A spraying drone stands on two tubular landing hoops tied together by crossbars, and this part joins one end of a crossbar to a leg. The leg is a 22.2 mm tube drilled 6.6 mm through, and the bar a 19.05 mm tube with an M6 thread in its end; their axes cross at the datum, the bar's end face lies 15.5 mm from it, and the leg leans 5.7° from square, toward the bar as it rises. A landing at twice the loaded weight of 92 kg puts 450 N on each leg, of which the lean turns about 45 N into a pull along the bar, and the joint lives in mud, sun and farm chemicals; we need 160,000 a year.

The joint has to seat two round tubes at an odd angle, which a moulding does without any fitting. I use PA6-GF30 for stiffness outdoors.

A 3 mm shell, 42 mm long, lies against the leg. It starts 4 mm on the bar's side of the datum. The leaning leg's axis rises only 21 × tan 5.7° = 2.1 mm at the shell's end, so the seat never wraps past half the tube and leaves the mould without a slide.

The bar enters a socket 16.5 mm deep. Its bore opens from 19.1 to 19.5 mm for draft, with walls of 2.5 to 3 mm. The bar stops on a land 8.8 mm wide, and the material on both sides of the land is cored away to avoid a thick lump.

A 6.6 mm hole on the bar's axis lets one M6 screw pull leg, saddle and bar together. The 45 N pull therefore goes through the screw, and the plastic is only squeezed.

The part in build123d (millimetres):

```python
"""Bar saddle."""

import math
from build123d import *

def tan(angle):
    return math.tan(math.radians(angle))


def both(size):
    return -size, size


CLEAR = {2.9: 3.2, 3: 3.4, 3.5: 3.9, 4: 4.5, 4.2: 4.5, 5: 5.5, 6: 6.6}  # clearance holes
X = Vector(1, 0, 0)
Z = Vector(0, 0, 1)
CUT = Mode.SUBTRACT
CLIP = Mode.INTERSECT
LEG_D = 22.225
LEG_SPLAY = 5.7
BAR_D = 19.05
SADDLE_FOOT, SADDLE_FLOOR, SADDLE_LENGTH, SADDLE_HALF = 4, 15.5, 32, 21


def point(place, *xyz):
    return (place * Pos(*xyz)).position


def heading(place, way):
    return point(place, Vector(way)) - place.position


def outline(*corners):
    """A flat face through corners (x, y) or (x, y, radius)."""
    spots, ends, edges = [Vector(c[0], c[1]) for c in corners], [], []
    for k, (corner, p) in enumerate(zip(corners, spots)):
        back, on = (spots[k - 1] - p).normalized(), (spots[(k + 1) % len(spots)] - p).normalized()
        radius, half = corner[2] if len(corner) > 2 else 0, math.radians(back.get_angle(on)) / 2
        ends.append((p + back * radius / math.tan(half), p + on * radius / math.tan(half)))
        if radius:
            edges.append(Edge.make_three_point_arc(ends[k][0], p + (back + on).normalized() * (radius / math.sin(half) - radius), ends[k][1]))
    edges += [Edge.make_line(ends[k - 1][1], a) for k, (a, _) in enumerate(ends) if (a - ends[k - 1][1]).length > 1e-5]
    face = Face(Wire(edges))
    return face if face.normal_at().Z > 0 else outline(*corners[::-1])


def oblong(x0, x1, y0, y1, radius=0):
    return outline((x0, y0, radius), (x1, y0, radius), (x1, y1, radius), (x0, y1, radius))


def prism(face, plane, height, draft=0):
    """The face stood on the plane; it narrows by draft on its way to height, which may be negative."""
    solid = Solid.extrude_taper(face, (0, 0, abs(height)), draft) if draft else Solid.extrude(face, (0, 0, abs(height)))
    return (solid if height > 0 else solid.mirror(Plane.XY)).moved(plane.location)


def rod(at, way, d, length, draft=0):
    plane = Plane(Vector(at), z_dir=way)
    return Solid.make_cone(d / 2, d / 2 - length * tan(draft), length, plane) if draft else Solid.make_cylinder(d / 2, length, plane)


def level(z):
    return Plane.XY.offset(z)


leg = heading(Rot(0, -LEG_SPLAY, 0), X)
with BuildPart() as socket:  # cored down to the shell on both sides of the land on which the bar stops
    add(rod((0, 0, SADDLE_FOOT), Z, BAR_D - 0.15, SADDLE_LENGTH, -0.6))
    add([rod(leg * -40, leg, LEG_D + 6, 80), prism(oblong(-20, 20, -4.4, 4.4), level(SADDLE_FLOOR), -8, -2)], mode=CUT)
with BuildPart() as saddle:
    add(rod(leg * -40, leg, LEG_D + 6, 80))
    add(prism(oblong(*both(SADDLE_HALF), -20, 20), level(SADDLE_FOOT), 20, 2), mode=CLIP)
    add(rod((0, 0, SADDLE_FOOT), Z, BAR_D + 6.5, SADDLE_LENGTH - SADDLE_FOOT, 1))
    add(rod(leg * -40, leg, LEG_D, 80), mode=CUT)
    add(socket.part, mode=CUT)
    Cylinder(CLEAR[6] / 2, 2 * SADDLE_LENGTH, mode=CUT)

result = saddle.part
```
